The shaft joins motor and reducer in a small sealed drive. Along the axis, z 0 is the lower face of its bearings; mm.

- Two 688 bearings (bore 8, width 5) stand from z 0 to 10 in a housing hub, 21 across, that ends at z −1.5.
- The magnet ring, bore 26, is bonded on. It spans z −9 to 3, round that hub.
- The gear hub above z 10 has a 7 bore with a flat 3 from the axis, which starts at z 11. One kind ends at z 19.5 and is clamped by an M6 × 0.75 nut, 3 high; the other is bonded on and narrows to a 4 bore at z 24. One shaft serves both.
- A 3 mm sensor rod passes through the axis and runs in a bush, 4.5 by 5 long, at the lower end. Its magnet begins at z −10.5.
- 0.5 N m peak, 2,200 rpm, 64 N axial pull from the gear.
- Dry. 60 a year.

The magnet ring must run true to the bearings, so all seats are turned in one chucking. 303 stainless cuts cleanly at these small diameters.

The 8 mm seat ends on a 10 mm shoulder at z 0. Nut, gear hub and both inner rings are clamped against it, which takes the 64 N. Below the housing hub the shaft widens to a 25.96 mm drum. It holds the lower 6 mm of the magnet ring, and a 28 mm lip sets the ring's height.

Above the bearings a 6.98 mm seat with a flat drives either gear. The top ends at z 23.5, inside the bonded hub.

The bore is 4 mm for the rod and narrows to 3.4 mm under the thread. At the thread's relief, 5 mm across, 0.8 mm of wall remains: 10.6 mm², so the pull adds 6 MPa to the nut's tension. Torque leaves through the flat, below that neck. A 4.5 mm pocket in the lower end takes the bush.

CAD program (CadQuery, mm):

```python
"""Short rotor shaft. The lower face of its bearings, the brief's z 0, lies at z -46 here."""

import cadquery as cq

SHORT_STACK = 8
REDUCER_SEAT = -36
STATOR_SEAT = -45
GENERATOR_TOP, ROTOR_THREAD = REDUCER_SEAT + 9.5, (6, 0.75)  # top of the clamped gear hub; a nut clamps it and both inner rings against the shaft's shoulder
ROD_BUSH = (4.5, 5, 3.05)  # outside, length and bore; it centres the encoder rod in the rotor's end


def turned(profile):
    """Revolves corners (diameter, z) about z."""
    return cq.Workplane("XZ").polyline([(d / 2, z) for d, z in profile]).close().revolve(360, (0, 0), (0, 1))


def groove(d, z, width, to):
    return cq.Workplane("XY", origin=(0, 0, z - width / 2)).circle(to / 2).circle(d / 2).extrude(width)


HUB_END = -47.5
ROTOR_BORE, SUN_BORE, SUN_FLAT = 4, 7, 3  # the flat counts from the axis
ROTOR_TOP, GEAR_SEAT_END = GENERATOR_TOP + 4, GENERATOR_TOP - 1.5
ROTOR_NECK = [(ROTOR_BORE, GEAR_SEAT_END - 4), (3.4, GEAR_SEAT_END - 3.8), (3.4, ROTOR_TOP)]  # the bore narrows under the thread
ROTOR_RELIEF = (5, GEAR_SEAT_END + 0.65, 1.3)


def rotor_profile(stack):
    end, thread = STATOR_SEAT - stack - 2, ROTOR_THREAD[0]
    return [(thread - 1, ROTOR_TOP), (thread, ROTOR_TOP - 0.5), (thread, GEAR_SEAT_END), (SUN_BORE - 0.02, GEAR_SEAT_END - 0.5), (SUN_BORE - 0.02, REDUCER_SEAT - 0.2),
            (8, REDUCER_SEAT - 0.8), (8, REDUCER_SEAT - 10), (10, REDUCER_SEAT - 10),
            (10, HUB_END - 1), (25, HUB_END - 1), (25.96, HUB_END - 1.5), (25.96, end), (28, end), (28, end - 1)]


profile = rotor_profile(SHORT_STACK)
bottom = profile[-1][1]
bush_d, bush_length = ROD_BUSH[:2]

bush_seat = cq.Workplane("XY", origin=(0, 0, bottom)).circle(bush_d / 2).extrude(bush_length)
flat = cq.Workplane("XY", origin=(SUN_FLAT - 0.02, 0, REDUCER_SEAT + 0.5)).box(
    SUN_BORE - SUN_FLAT + 0.02, SUN_BORE, GEAR_SEAT_END - REDUCER_SEAT - 0.5, centered=(False, True, False)
)

result = (
    turned([*profile, (ROTOR_BORE, bottom), *ROTOR_NECK])
    .cut(groove(*ROTOR_RELIEF, SUN_BORE))
    .cut(bush_seat)
    .cut(flat)
)
```
